The housing covers an opening in a load lock floor from the vacuum side and carries a rocking shaft; the crank inside works in room air. In mm: x from the middle, y behind the shaft axis, h above the floor.
- Shaft: 14, along x at h 22.5. Each side takes a bearing (18 body, x 26.3 to 47.1, flange 20), an O-ring 14 x 2.65 to x 50.7, a gland ring (20.7 flange, x 53.2 to 54.7) and a 21 mm retaining ring.
- Leave room for crank and rod end: x ±24 from y −23 to 12, to h 33; x ±14 forward to y −45, to h 9.2.
- Floor: seal track 90 x 72, R10, front at y −54.7; 1/4 inch screws at x ±51.5, y −16; 6.35 pins at y 13.5.
- Feet pull 250 N each: 10-32 screws, x ±35.4, y −36.3 and 3.3.
- Arms beyond x ±60.5; height limit 42; 0.5 kg; 400 a year.

Milled from 6061-T6 plate: 400 a year does not repay a casting tool, and pores would leak. It weighs about 0.41 kg; stainless would be 1.2 kg.

The pocket has two levels. The shelf, 11 mm deep, clears the rod end by 1.8 mm. The well, 33.5 mm deep, takes the crank and leaves a 3.5 mm wall, where 1 bar gives about 0.1 × 40²/(2 × 3.5²) = 6.5 MPa. A 45° slope trims the front lip and leaves 3.2 mm at the shelf's corner.

Bearing and O-ring share one 18 mm bore, reamed through both walls so the seats line up. A 30° lead-in lets the ring slide in. The pocket's 5.5 mm corner radius would foul the bearing flange, so a spot face 0.5 mm deep seats it.

The seal groove, 3.3 x 2 mm, squeezes a 2.65 mm cord by 24.5%. The foot threads are blind, so they open no path to vacuum. The pin holes have 3 mm vents, so they trap no air.

The part in build123d (millimetres):

```python
"""Housing, drawn upside down: z = 37 - h, so the face on the load lock floor is at z = 37."""

from math import radians, tan
from build123d import *

NO10 = 4.83
NO10_CORE = 4.1
HOUSING_W, HOUSING_H, FRONT_Y, REAR_Y = 116, 37, -31, 20.5
BASE_W, BASE_H = 115, 19.5
LIP_W, LIP_Y, LIP_EDGE = 96.5, -58, 3.5
LIP_SLOPE = HOUSING_H - BASE_H - LIP_EDGE
POCKET_W, POCKET_FRONT, POCKET_REAR, POCKET_R = 51.6, -46, 14, 5.5
SHELF_Z, WELL_FRONT, WELL_Z = 26, -26, 3.5  # the pocket's two floors
GROOVE_X, GROOVE_FRONT, GROOVE_REAR, GROOVE_R = 45, -54.7, 17.3, 10  # centre line of the seal groove
GROOVE_W = 3.3
GROOVE_DEPTH = 2
MOUNT_X, MOUNT_Y, MOUNT_D = 51.5, -16, 7.1  # for 1/4 inch screws
DOWEL_Y = 13.5
DOWEL_D = 6.35
DOWEL_PROUD = 4
DOWEL_L = 12.7
DOWEL_PRESS = 0.02
DOWEL_DEPTH, VENT_D = DOWEL_L - DOWEL_PROUD, 3  # the pin is driven home on the floor of a vented hole
FOOT_TAP, FOOT_DRILL = 9.8, 11.1  # blind: vacuum lies behind
SHAFT_Z = 14.5
SEAL_BORE = 18
SEAL_LEAD_D, SEAL_LEAD = 19.6, 30  # lead-in of the bore
BEARING_SPOT_D, BEARING_X = 21, POCKET_W / 2 + 0.5  # a spot face seats the flange clear of the pocket's corner
GLAND_T = 1.5
GLAND_END_PLAY = 0.3
RECESS_D, RETAINER_D, RETAINER_GROOVE_W, RETAINER_X = 21, 22, 1.1, BASE_W / 2 - 1.5  # groove to DIN 472
RETAINER_T = 1
GLAND_X = RETAINER_X - RETAINER_T - GLAND_END_PLAY - GLAND_T
BRACKET_X = 35.4
FOOT_HOLES_Y = (-36.3, 3.3)
SHAFT_AT = (0, SHAFT_Z)
SIDES = (-1, 1)
MOUNT_HOLES = [(side * MOUNT_X, MOUNT_Y) for side in SIDES]
DOWEL_HOLES = [(side * MOUNT_X, DOWEL_Y) for side in SIDES]
FOOT_HOLES = [(side * BRACKET_X, y) for side in SIDES for y in FOOT_HOLES_Y]
UP, DOWN = (Align.CENTER, Align.CENTER, Align.MIN), (Align.CENTER, Align.CENTER, Align.MAX)

with BuildPart() as housing:
    with Locations((0, (FRONT_Y + REAR_Y) / 2, BASE_H)):
        Box(BASE_W, REAR_Y - FRONT_Y, BASE_H, align=DOWN)
        Box(HOUSING_W, REAR_Y - FRONT_Y, HOUSING_H - BASE_H, align=UP)
    with Locations((0, (LIP_Y + FRONT_Y) / 2, BASE_H)):
        Box(LIP_W, FRONT_Y - LIP_Y, HOUSING_H - BASE_H, align=UP)
    chamfer(housing.edges().group_by(Axis.Y)[0].sort_by(Axis.Z)[0], LIP_SLOPE)
    flange = Plane.XY.offset(HOUSING_H)
    for front, floor in ((POCKET_FRONT, SHELF_Z), (WELL_FRONT, WELL_Z)):
        with BuildSketch(flange), Locations((0, (front + POCKET_REAR) / 2)):
            RectangleRounded(POCKET_W, POCKET_REAR - front, POCKET_R)
        extrude(amount=floor - HOUSING_H, mode=Mode.SUBTRACT)
    with BuildSketch(flange), Locations((0, (GROOVE_FRONT + GROOVE_REAR) / 2)):
        for grow, mode in ((GROOVE_W, Mode.ADD), (-GROOVE_W, Mode.SUBTRACT)):
            RectangleRounded(2 * GROOVE_X + grow, GROOVE_REAR - GROOVE_FRONT + grow, GROOVE_R + grow / 2, mode=mode)
    extrude(amount=-GROOVE_DEPTH, mode=Mode.SUBTRACT)
    with Locations(flange):
        with Locations(*MOUNT_HOLES):
            Hole(MOUNT_D / 2)
        with Locations(*DOWEL_HOLES):
            Hole((DOWEL_D - DOWEL_PRESS) / 2, DOWEL_DEPTH)
            Hole(VENT_D / 2)
        with Locations(*FOOT_HOLES):
            Hole(NO10 / 2, FOOT_TAP)
            Hole(NO10_CORE / 2, FOOT_DRILL)
    lead_l = (SEAL_LEAD_D - SEAL_BORE) / 2 / tan(radians(SEAL_LEAD))
    with BuildSketch(Plane.XY.offset(SHAFT_Z)):  # the bores of the feedthroughs
        Polygon((0, 0), (HOUSING_W / 2, 0), (HOUSING_W / 2, RECESS_D / 2), (GLAND_X, RECESS_D / 2),
                (GLAND_X, SEAL_LEAD_D / 2), (GLAND_X - lead_l, SEAL_BORE / 2), (0, SEAL_BORE / 2), align=None)
        Rectangle(BEARING_X, BEARING_SPOT_D / 2, align=Align.MIN)
        with Locations((RETAINER_X, 0)):
            Rectangle(RETAINER_GROOVE_W, RETAINER_D / 2, align=(Align.MAX, Align.MIN))
        mirror(about=Plane.YZ)
    revolve(axis=Axis((0, *SHAFT_AT), (1, 0, 0)), mode=Mode.SUBTRACT)

result = housing.part
```
